The tap changer's cylinder has a bonded metal bottom. Four straps outside back up that bond and keep the bottom at the voltage of the lowest collector ring. Please design the strap.

Take the upper screw's axis at the cylinder's surface, radius 200, as datum. The screw has a 10 mm shoulder and a head 16 across and 7 high, and its head must bear 5 off the surface. The cylinder ends 45 below. From there down is a flat pad at radius 200.5, with an M12 stud 108 below the datum. A clamp crosses the strap 60 below the datum; its groove is 22.5 wide and 7 deep.

If the bond fails at test pressure each strap takes 3 kN. The straps are live and face the tank wall through oil, so there must be no sharp edges round the screw. 1,200 a year.

The strap has to pull, conduct and screen, so I make all three in one sand casting of A356. At 1,200 a year a pattern is enough.

The upper end is a round dish 44 across, hollowed to the cylinder's 200 radius. Its floor is 5 thick under the screw's head, and a rounded rim 13 high stands round it to ease the field there. The screw's head reaches 5 + 7 = 12 off the surface, so behind a rim of 9 it would stand 3 proud with its edge bare toward the tank wall. The neck below lies on the cylinder too.

From there a bar 22 wide and 7 thick runs down over the pad and is drawn to fill the clamp's groove. It ends in an eye of 15 radius with a 13 hole for the stud. The sides taper for draft, so the eye's net section is about 16.6 × 7 = 116 mm². At 3 kN that is 26 MPa, which cast aluminium carries easily. The corners where bar meets eye are rounded by 6.

Sand casting holds the bar's width and thickness only to about 0.8 either way, while the groove leaves 0.25 a side and nothing in depth. Left raw, some straps wouldn't go into the clamp and others would lie loose in it. So the casting has 1.5 more on the bar's sides and front where the clamp crosses, and is milled down there to 22 × 7. The clamp is 26 wide, and the milled length of 32 leaves 3 at each end. The thickness may come out up to 0.2 over 7 but not under, so that the clamp bears on the bar.

CAD program (CadQuery, mm):

```python
"""Tie strap. The origin is the brief's datum; x points down the cylinder, and z away from its axis.

PHASE_Z and STRAP_BOLT_Z are heights above a level 145 below the datum; RING_Z counts from PHASE_Z.
"""

import math
import cadquery as cq

CLEARANCE = {4: 4.5, 5: 5.5, 6: 6.6, 8: 9, 10: 11, 12: 13}  # holes for screws
DRAFT = 1.5
SLOPE = math.tan(math.radians(DRAFT))
TUBE_R = 200
WALL_HOLE = 10.2
LEG_R = TUBE_R + 0.5
STRAP_BOLT_Z = 37
STRAP_T = 7
STRAP_W = 22
STRAP_EYE_R = 15
CLAMP_X, MILLED_L, STOCK = 60, 32, 1.5  # the clamp's middle, and the length that is milled to fit its groove
PHASE_Z = (265, 680, 1095)
RING_Z = -120
SHIELD_W, SHIELD_RIM, SHIELD_FLOOR = 44, 13, 5  # the rim stands 1 over the screw's head
STRAP_L = PHASE_Z[0] + RING_Z - STRAP_BOLT_Z


def saddle(body):
    """Hollows the back of a fitting to lie on the cylinder."""
    return body.cut(cq.Workplane("YZ", origin=(-200, 0, -TUBE_R)).circle(TUBE_R).extrude(400))


def shield():
    """A dished screen round the fixings in the wall."""
    outer, inner = SHIELD_W / 2, SHIELD_W / 2 - 3
    rim = outer - (SHIELD_RIM + 2) * math.tan(math.radians(2))
    floor = inner - (SHIELD_RIM - SHIELD_FLOOR) * math.tan(math.radians(10))
    return (
        cq.Workplane("XZ")
        .polyline([(0, -2), (outer, -2), (rim, SHIELD_RIM), (inner, SHIELD_RIM), (floor, SHIELD_FLOOR), (0, SHIELD_FLOOR)])
        .close()
        .revolve(360, (0, 0, 0), (0, 1, 0))
        .faces(">Z")
        .edges()
        .fillet(1.2)
        .edges(cq.selectors.BoxSelector((-1, -1, SHIELD_FLOOR - 0.1), (1, 1, SHIELD_FLOOR + 0.1)))
        .fillet(1)
    )


def tie_strap_casting():
    back, taper = LEG_R - TUBE_R, 2 * SLOPE * STRAP_T
    eye = (
        cq.Workplane("XZ", origin=(STRAP_L, 0, back))
        .polyline([(0, 0), (STRAP_EYE_R, 0), (STRAP_EYE_R - taper, STRAP_T), (0, STRAP_T)])
        .close()
        .revolve(360, (0, 0, 0), (0, 1, 0))
    )
    strap = (
        cq.Workplane("YZ")
        .polyline([(-STRAP_W / 2, back), (STRAP_W / 2, back), (STRAP_W / 2 - taper, back + STRAP_T), (taper - STRAP_W / 2, back + STRAP_T)])
        .close()
        .extrude(STRAP_L)
        .union(eye)
        # the two corners between the strap and its eye
        .edges(cq.selectors.BoxSelector((STRAP_L - STRAP_EYE_R, -STRAP_W, back), (STRAP_L - 1, STRAP_W, back + STRAP_T)))
        .fillet(6)
    )
    neck = (
        cq.Workplane("XZ")
        .polyline([(0, -2), (SHIELD_W / 2 + 1, -2), (SHIELD_W / 2 + 2, back), (0, back)])
        .close()
        .extrude(STRAP_W / 2, both=True)
    )  # its neck lies on the cylinder too
    bore = cq.Workplane("XY", origin=(0, 0, -10)).circle(SHIELD_W / 2 - 2).extrude(30)
    stock = cq.Workplane("XY", origin=(CLAMP_X, 0, back)).rect(MILLED_L, STRAP_W + 2 * STOCK).extrude(STRAP_T + STOCK, taper=DRAFT)
    return saddle(strap.union(neck).union(stock).cut(bore).union(shield()))


wall_hole = cq.Workplane("XY", origin=(0, 0, SHIELD_FLOOR)).circle(WALL_HOLE / 2).extrude(-10)
eye_hole = cq.Workplane("XY", origin=(STRAP_L, 0, 0)).circle(CLEARANCE[12] / 2).extrude(10)

# what is milled off the bar's sides and front under the clamp
half, front = STRAP_W / 2, LEG_R - TUBE_R + STRAP_T
milled = (
    cq.Workplane("YZ", origin=(CLAMP_X - MILLED_L / 2, 0, 0))
    .polyline([(-STRAP_W, 0), (-half, 0), (-half, front), (half, front), (half, 0), (STRAP_W, 0), (STRAP_W, 2 * front), (-STRAP_W, 2 * front)])
    .close()
    .extrude(MILLED_L)
)

result = tie_strap_casting().cut(milled).cut(wall_hole).cut(eye_hole)
```
